- Seals the lid of a 72 V battery case that stands under a slotted floor, where melt water drips on it.
- The case has a flat rim, 592 x 396 mm outside and 20 mm wide, with 6 mm corners; the lid has the same outline.
- Twenty M5 screws lie 7 mm inside the outer edge: seven along each long side and five along each short side, corners shared, at equal steps.
- Each screw has a spacer of 7.8 mm diameter and 2 mm height, which sets the gap between rim and lid.
- The lid comes off only for repair.
- Temperature from -20 °C to about 45 °C beside the heated cells.
- Quantity: 10 a year.

Water stands on this lid, so the seal must be unbroken inside the screws. I cut it as one closed frame from closed-cell foam; four strips would leave four joints at the corners.

The foam is 3 mm thick, and the spacers stop the lid at 2 mm. It is squeezed by a third everywhere, however hard the screws are tightened.

The frame uses the rim's full 20 mm width. The 8 mm holes just pass the spacers and lie near the outer edge, which leaves 3 mm of foam outside them and 9 mm inside. The inner 9 mm is the seal, and water that creeps down a screw stays outside it.

Laser cutting needs no die, which ten pieces a year would not repay.

CAD program (CadQuery, mm):

```python
"""Battery gasket."""

import cadquery as cq

CASE_X = 280
CASE_Y = 180
CASE_LIP = 20
FRAME_X, FRAME_Y = CASE_X - 4 + CASE_LIP, CASE_Y - 2 + CASE_LIP
CASE_FOAM_T = 3
CASE_SCREWS = (7, 5)
CASE_SCREW_IN = 7
CASE_SCREW_SPOTS = [((FRAME_X - CASE_SCREW_IN) * (2 * i / (CASE_SCREWS[0] - 1) - 1), (FRAME_Y - CASE_SCREW_IN) * (2 * j / (CASE_SCREWS[1] - 1) - 1))
                    for i in range(CASE_SCREWS[0]) for j in range(CASE_SCREWS[1]) if i % (CASE_SCREWS[0] - 1) == 0 or j % (CASE_SCREWS[1] - 1) == 0]


def case_rim(inset):
    return (
        cq.Workplane("XY")
        .rect(2 * (FRAME_X - inset), 2 * (FRAME_Y - inset))
        .extrude(CASE_FOAM_T)
        .edges("|Z")
        .fillet(6)
    )


def make_battery_gasket():
    screw_holes = cq.Workplane("XY").pushPoints(CASE_SCREW_SPOTS).circle(4).extrude(CASE_FOAM_T)
    return case_rim(0).cut(case_rim(CASE_LIP)).cut(screw_holes)


result = make_battery_gasket()
```
